On top of a brass-look table lamp sits a finial that closes a 15 mm tube, tapped M12x1 to a depth of 16 mm, and holds an upright ornamental ring. The ring is 3.5 mm steel wire bent to a mean radius of 15.5 mm, with its centre 30.25 mm above the tube's end; it is open at the bottom, where its two ends face each other 6.4 mm apart, and it will be sprung into the finial and fixed there for good. Somebody will lift the lamp by it, which means 36 N, and 12,000 a year are wanted for indoor use.

The ring has to be brazed in to stay put, so the cap is turned from unleaded mild steel and plated together with the ring. Its M12x1 spigot is 14 mm long and seats on the shoulder before the tube's thread ends.

The body is 18.5 mm across, a little proud of the tube, with a bead and a groove for the look. Above it a cone narrows from 14 to 11 mm, and the ring's ends go in there.

One 4.5 mm cross hole takes both ends. It is wider than the wire because the wire curves: between its end and the hole's mouth it climbs about 0.8 mm. Each end sits about 2.7 mm deep. Above the hole only 0.75 mm of steel is left, but 18 N on each end shears it at well under 10 MPa, and the braze fills the gap around the wire.

The part in FreeCAD (millimetres):

```python
"""Cap."""

import math

import FreeCAD as App
import Part
from FreeCAD import Vector

RELIEF_W = 1.8
LEAD = 0.7
EDGE = 0.5  # radius of turned corners
UPPER_THREAD = 12
UPPER_SPIGOT = 14
BEAD_H = 4
CAP_D = 18.5
CAP_H = 18.5
CONE_Z = 8
CONE_D = 14
CONE_TOP_D = 11
EYE_D = 4.5
EYE_Z = 15.5


def section(*corners):
    """Half section through (r, z) corners; a third number rounds that corner."""
    points = [Vector(c[0], 0, c[1]) for c in corners]
    edges = []
    end = points[-1]
    for i, (r, z, *radius) in enumerate(corners):
        corner = points[i]
        if radius:
            back = (points[i - 1] - corner).normalize()
            ahead = (points[(i + 1) % len(points)] - corner).normalize()
            half = back.getAngle(ahead) / 2
            setback = radius[0] / math.tan(half)
            start = corner + back * setback
            middle = corner + (back + ahead).normalize() * (radius[0] / math.sin(half) - radius[0])
            stop = corner + ahead * setback
            edges.append(Part.LineSegment(end, start).toShape())
            edges.append(Part.Arc(start, middle, stop).toShape())
            end = stop
        else:
            edges.append(Part.LineSegment(end, corner).toShape())
            end = corner
    return Part.Face(Part.Wire(edges))


def spigot(d, length, z=0, way=-1):
    """Corners of a threaded spigot with its relief, from the shoulder at z to the tip."""
    r, root = d / 2, d / 2 - LEAD
    return [(root, z, EDGE), (root, z + way * RELIEF_W), (r, z + way * (RELIEF_W + LEAD)), (r, z + way * (length - LEAD)), (root, z + way * length)]


r = CAP_D / 2
profile = section((0, -UPPER_SPIGOT), *spigot(UPPER_THREAD, UPPER_SPIGOT)[::-1], (r, 0, 1.6), (r, BEAD_H, 0.9), (r - 2.2, BEAD_H, EDGE), (r, BEAD_H + 2.2, 1),
                  (r, CONE_Z, 1), (CONE_D / 2, CONE_Z, EDGE), (CONE_TOP_D / 2, CAP_H, EDGE), (0, CAP_H))
eye = Part.makeCylinder(EYE_D / 2, 2 * CAP_D, Vector(-CAP_D, 0, EYE_Z), Vector(1, 0, 0))

result = profile.revolve(Vector(0, 0, 0), Vector(0, 0, 1), 360).cut(eye)
Part.show(result)
```
